Where a robot's cable bundle leaves a standing steel tube and enters the turning column above, it must not rub on an edge that moves against it. Design the piece that lines this passage and turns with the column, ±170°.

Datum is the mouth of its seat in the iron column, facing down. The seat is Ø68 and 4 mm deep upward. A Ø46 hole continues from there to the column's floor, 9 mm above the datum. A shaft seal is fitted afterwards, with its back on the datum. The standing tube has a Ø54 bore and its rim is 1 mm below the datum.

Thirteen cables lie within Ø37. Grease may reach the piece, and it runs from 0 to 45 °C. Yearly need: 300.

Acetal suits this: cables slide on it, grease doesn't harm it, and at 300 a year it turns quickly from rod.

The bore is Ø38, just over the Ø37 bundle. Both its ends have a 3 mm radius, since the cables bend over them. A Ø52 neck reaches 14 mm below the datum, 13 of them inside the tube, with 1 mm of air all round. The cables therefore leave the guide well inside the tube and never meet the tube's rim.

A flange 4 mm thick fills the seat. It is 0.1 mm over Ø68, so it presses in, and the seal behind it keeps it from dropping out. In the cold the press alone doesn't make it turn with the column: from 20 to 0 °C acetal shrinks about 0.13 mm more than iron on Ø68, which leaves the flange 0.03 mm loose. So one countersunk M3 x 8 screw, 30 mm from the axis, locks the flange to the column. Its hole is Ø3.4 with a Ø7 countersink, which puts the head 0.1 mm below the flange's face, clear of the seal. The screw goes in with threadlocker before the seal, and reaches 4.1 mm into the iron. The column's designer is asked for its thread: M3, through the 5 mm of iron above the seat, 30 mm from the axis. Above the flange the body is Ø45.4, loose in the Ø46 hole, and ends 2 mm above the column's floor, so the cables don't touch the iron's edge.

The model, in FreeCAD:

```python
"""Cable guide. Turns with the turret in the mouth of the standing tube, so that the harness bends over nothing that moves against it.
z points up from the floor under the robot; the datum, the mouth of the seat, is at z = 204 (GUIDE_Z)."""

import FreeCAD as App
import Part
from FreeCAD import Vector

J1_TUBE_D = 60
J1_TUBE_BORE = 54
DISC_TOP = 213
GEAR_ROOM_TOP = 196
J1_SEAL, GUIDE_D, GUIDE_THICK, GUIDE_WAY = (J1_TUBE_D, 80, 8), 68, 4, 46  # behind the seal lies the cables' guide
GUIDE_Z = GEAR_ROOM_TOP + J1_SEAL[2]
GUIDE_GRIP = 0.1
MOUTH = 3  # radius of the edges that cables bend over
SCREW_R, SCREW_HOLE, SCREW_SINK = 30, 3.4, 7  # a countersunk M3 locks the flange to the turret, since the press is lost in the cold: distance from the axis, diameters
GUIDE_BORE, GUIDE_NECK, GUIDE_ENDS = 38, J1_TUBE_BORE - 2, (GUIDE_Z - 14, DISC_TOP + 2)
GUIDE_PROFILE = [(GUIDE_BORE / 2, GUIDE_ENDS[0]), (GUIDE_NECK / 2 - 1.5, GUIDE_ENDS[0]), (GUIDE_NECK / 2, GUIDE_ENDS[0] + 3), (GUIDE_NECK / 2, GUIDE_Z), ((GUIDE_D + GUIDE_GRIP) / 2, GUIDE_Z),
                 ((GUIDE_D + GUIDE_GRIP) / 2, GUIDE_Z + GUIDE_THICK), (GUIDE_WAY / 2 - 0.3, GUIDE_Z + GUIDE_THICK), (GUIDE_WAY / 2 - 0.3, GUIDE_ENDS[1]), (GUIDE_BORE / 2, GUIDE_ENDS[1])]

points = [Vector(r, 0, z) for r, z in GUIDE_PROFILE]
half = Part.Face(Part.makePolygon(points + points[:1]))
solid = half.revolve(Vector(0, 0, 0), Vector(0, 0, 1), 360)

# both ends of the bore
corners = [e for e in solid.Edges if isinstance(e.Curve, Part.Circle) and abs(e.Curve.Radius - GUIDE_BORE / 2) < 1e-6]
solid = solid.makeFillet(MOUTH, corners)

seat = Vector(SCREW_R, 0, GUIDE_Z)  # sunk from below
hole = Part.makeCylinder(SCREW_HOLE / 2, GUIDE_THICK + 1, seat)
sink = Part.makeCone(SCREW_SINK / 2, SCREW_HOLE / 2, (SCREW_SINK - SCREW_HOLE) / 2, seat)  # 90 degrees
solid = solid.cut(hole.fuse(sink))

result = solid
Part.show(result)
```
